Each ankle of a humanoid is moved by two rods, and this lever drives one rod from a motor unit. Datum is the unit's output face. It has a 27 mm pilot, 2 mm high, and twelve M3 threads on a 38 mm circle. The rod's ball centre must lie 24 mm from the axis and 21 mm out from the face. The ball is 8 mm wide with a 5 mm bore, in an eye 18 mm across and 6 mm thick. The lever swings 60° each way, and the rod pushes and pulls with up to 2,250 N at every hard step. The yearly need is 80.

The rod acts well clear of the output face, so bending of the ball's support matters more than the lever's plate. A bare screw 15 mm long would bend, so the ball stands on a cone, milled in one with the plate from 7075. The cone grows from 10 mm under the ball to 16 mm at the plate and ends in a 2.6 mm fillet.

The top's size follows from fatigue, since the M5 thread takes out the middle there. With 8.4 mm, 2250 N × 4 mm over 51 mm³ would be about 180 MPa, well below the alloy's yield. But the load reverses at every hard step, and in the long run 7075 bears only about 160 MPa of that, and less at a thread. With 10 mm the top has 92 mm³ and takes about 98 MPa. The weakest section now lies 2.5 mm further down, where 2250 N × 6.5 mm over 139 mm³ is about 105 MPa. Fatigue at that thread is still to be tested.

The plate is 6 mm thick and 50 mm across, with a 27.04 mm bore on the pilot. Six sunk M3 screws are enough. The cone stands midway between two of them, at 30°, because at 24 mm radius it would otherwise cover a screw head.

CAD program (FreeCAD, mm):

```python
"""Ankle crank. The ball stands on a cone that runs into the plate with a fillet: the rod's 2250 N bend it at every push-off."""

import math
import FreeCAD as App
import Part
from FreeCAD import Vector

SLIP = 0.04
LEAD = 0.3  # lead-in chamfer
CLEAR = {2: 2.4, 2.5: 2.9, 3: 3.4, 4: 4.5, 5: 5.5}
COUNTERBORE = {2: 4.3, 2.5: 5.1, 3: 6.2, 4: 7.6, 5: 9.2}
UP = Vector(0, 0, 1)

hub = 27  # pilot on the output face
out_pcd = 38
out_m = 3
grip = 3


def circle_of(pcd, count, start=0):
    return [App.Rotation(UP, start + 360 * k / count).multVec(Vector(pcd / 2, 0, 0)) for k in range(count)]


def belt(a, ra, b, rb):
    """A face that runs anticlockwise round two circles."""
    way = math.atan2(b.y - a.y, b.x - a.x)
    lean = math.acos((ra - rb) / math.hypot(b.x - a.x, b.y - a.y))

    def rim(centre, r, angle):
        return Vector(centre.x + r * math.cos(angle), centre.y + r * math.sin(angle), 0)

    a1, a2 = rim(a, ra, way + lean), rim(a, ra, way - lean)
    b1, b2 = rim(b, rb, way - lean), rim(b, rb, way + lean)
    return Part.Face(Part.Wire([
        Part.Arc(a1, rim(a, ra, way + math.pi), a2).toShape(),
        Part.LineSegment(a2, b1).toShape(),
        Part.Arc(b1, rim(b, rb, way), b2).toShape(),
        Part.LineSegment(b2, a1).toShape(),
    ]))


CRANK_R, CRANK_T, CRANK_PLATE = 24, 17, 6
CRANK_PIN = App.Rotation(UP, 30).multVec(Vector(CRANK_R, 0, CRANK_T))  # between two of the output's screws

root = CRANK_PLATE - CRANK_T
crank = belt(Vector(0, 0, 0), 25, CRANK_PIN, 11).extrude(UP * CRANK_PLATE)
crank = crank.makeChamfer(0.5, [e for e in crank.Edges if e.BoundBox.ZMin > CRANK_PLATE - 0.01])

# 10 across at the top, round the thread: the load reverses
crank = crank.fuse(Part.makeCone(8, 5, -root, CRANK_PIN + UP * root)).removeSplitter()
crank = crank.makeFillet(2.6, [e for e in crank.Edges if isinstance(e.Curve, Part.Circle) and abs(e.Curve.Radius - 8) < 0.001])

# Pilot bore with a lead-in, and screw holes
r = (hub + SLIP) / 2
cuts = [Part.makeCylinder(r, CRANK_PLATE), Part.makeCone(r + LEAD, r, LEAD)]
for spot in circle_of(out_pcd, 6):
    cuts.append(Part.makeCylinder(CLEAR[out_m] / 2, CRANK_PLATE, spot))
    cuts.append(Part.makeCylinder(COUNTERBORE[out_m] / 2, CRANK_PLATE + 1 - grip, spot + UP * grip))

# Tapped hole for the screw through a rod end's ball
cuts.append(Part.makeCylinder(5 / 2, CRANK_T, CRANK_PIN, -UP))

for tool in cuts:
    crank = crank.cut(tool)

result = crank
Part.show(result)
```
